- Holds a bought index plunger in the side wall of a battery cradle. The plunger's pin keeps a sliding 30 kg pack in place.
- The cradle's wall is 3 mm aluminium 5052 with a 20.2 mm hole. Datum: its inner face.
- The pack has 1.6 mm of side play in the cradle. It slides past 0.8 mm from that face when centred, and anywhere from 0 to 1.6 mm otherwise, so nothing may stand out there.
- The plunger has an M16 × 1.5 thread, 26 mm long under a hexagon of 19 across flats. Its 8 mm pin comes 8 mm out of the thread's end, and should enter the pack by at least 7 mm.
- Load: 600 N across the pin, from the pack at twice its weight.
- Outdoors, in rain.
- 160 a year.

The plunger's thread needs far more depth than a 3 mm wall gives, so a turned boss is welded to the wall. 6061 welds well to the cradle's 5052.

- **Length:** 26 mm, equal to the plunger's thread. With the hexagon down on the boss, the thread ends flush with the wall's inner face, and the pin enters a centred pack by 8 − 0.8 = 7.2 mm, or by 8 − 0.4 = 7.6 mm in the narrower cradle asked for below.
- **Too little grip on a pack that lies off centre:** with 1.6 mm of side play, a pack against the far wall leaves a gap of 1.6 mm, and the pin enters by only 8 − 1.6 = 6.4 mm, 0.6 mm short of the 7 mm asked. A shorter boss would push the thread into the pack's way, so the cradle's designer is asked to make the cradle 0.8 mm narrower inside, 240.8 mm instead of 241.6 mm. That leaves 0.8 mm of side play, and the pin enters by at least 8 − 0.8 = 7.2 mm. The boss sits on the wall and moves in with it, so its own sizes stay the same. Until the cradle is changed, the 7 mm is missed.
- **Spigot:** 20 mm across and 3 mm long, it fills the hole and sets the boss square. It ends flush, so the pack slides past.
- **Shoulder:** the 24 mm body bears on the wall's outer face and is welded there only. That keeps the weld out of the pack's way.
- **Wall round the thread:** 4 mm in the body and 2 mm in the spigot.
- **Edges:** a 0.5 mm chamfer leads the spigot in, and another breaks the outer rim.

CAD program (build123d, mm):

```python
"""Plunger boss."""

from functools import cache
from build123d import *

LEAD_IN = 0.5
PLUNGER_M = 16
PLUNGER_THREAD = 26
BOSS_D, BOSS_SPIGOT_D = 24, 20
CRADLE_T = 3


def profile(points):
    """The half section of a turned piece, from (radius, height) corners."""
    with BuildSketch(Plane.XZ) as half:
        Polygon(*points, align=None)
    return half.sketch


BOSS_PROFILE = [(BOSS_SPIGOT_D / 2 - LEAD_IN, 0), (BOSS_SPIGOT_D / 2, LEAD_IN), (BOSS_SPIGOT_D / 2, CRADLE_T), (BOSS_D / 2, CRADLE_T),
                (BOSS_D / 2, PLUNGER_THREAD - LEAD_IN), (BOSS_D / 2 - LEAD_IN, PLUNGER_THREAD)]


@cache
def make_plunger_boss():
    """Stands in a cradle's side wall, with z = 0 on the wall's inner face, and is welded from outside only"""
    with BuildPart() as boss:
        revolve(profile([(PLUNGER_M / 2, 0), *BOSS_PROFILE, (PLUNGER_M / 2, PLUNGER_THREAD)]))
    return boss.part


result = make_plunger_boss()
```
